A robot car's obstacle sensor sits in a small turning head, and this is the head's floor. From the turning axis, with the front toward -y: a servo's cross-shaped horn lies on top, its arms reaching 17 to each side and 7.5 to front and rear. The horn's 7 hub reaches down through the floor, and it has pilot holes at x = ±12 for 2.2 tapping screws driven from below. The head's upright front is 3 thick, its back at y = -8, with five slots 5.2 wide and 3 high in its foot at a pitch of 9. Two side walls, 3 thick with outer faces at x = ±26, each send down a tab 5 wide at y = 0. The servo can stall at 0.17 N m, and its case ends 1.2 below. Pupils assemble 2,000 heads a year with glue.

The servo's full torque goes through the two horn screws: 0.17 N m / 24 mm = 7 N each, which 3 plywood bears easily. Sheet of that thickness also matches the front and the side walls, and laser cutting makes the joints with no tooling.

Five fingers, 5 wide and 3 long, enter the front's slots with 0.2 of play for glue and end flush with its face. At each side a notch 5.2 wide and 3 deep takes the wall's tab.

The plate is 52 wide and runs from 8 ahead of the axis to 7.5 behind it, just enough to support the horn's short arms. The hub passes through a 7.4 hole, so the spline centres the head and not the wood. The screw holes are 2.4, free on the 2.2 screws, so that these pull the horn down. The rear corners are rounded to 3.

CAD program (CadQuery, mm):

```python
"""Head base."""

import cadquery as cq

PLY = 3
CUT_PLAY = 0.4
HORN_HUB_D = 7
HORN_SCREW_X = 12
FACE_W = 52
FACE_R = 3
FACE_BACK = -8
BASE_REAR = 7.5
FINGER = 5
FINGER_PITCH = 9
FINGER_PLAY = 0.2
FOOT_FINGERS = 5
CHEEK_TAB_Y = 0

plate = (
    cq.Workplane("XY", origin=(0, FACE_BACK, 0))
    .box(FACE_W, BASE_REAR - FACE_BACK, PLY, centered=(True, False, False))
    .edges("|Z and >Y")
    .fillet(FACE_R)
)

fingers = (
    cq.Workplane("XY", origin=(0, FACE_BACK - PLY / 2, 0))
    .rarray(FINGER_PITCH, 1, FOOT_FINGERS, 1)
    .rect(FINGER, PLY)
    .extrude(PLY)
)

cheek_slots = (
    cq.Workplane("XY")
    .pushPoints([(-FACE_W / 2, CHEEK_TAB_Y), (FACE_W / 2, CHEEK_TAB_Y)])
    .rect(2 * PLY, FINGER + FINGER_PLAY)
    .extrude(PLY)
)

horn_holes = (
    cq.Workplane("XY")
    .circle((HORN_HUB_D + CUT_PLAY) / 2)
    .extrude(PLY)
    .pushPoints([(-HORN_SCREW_X, 0), (HORN_SCREW_X, 0)])
    .circle(1.2)
    .extrude(PLY)
)

result = plate.union(fingers).cut(cheek_slots).cut(horn_holes)
```
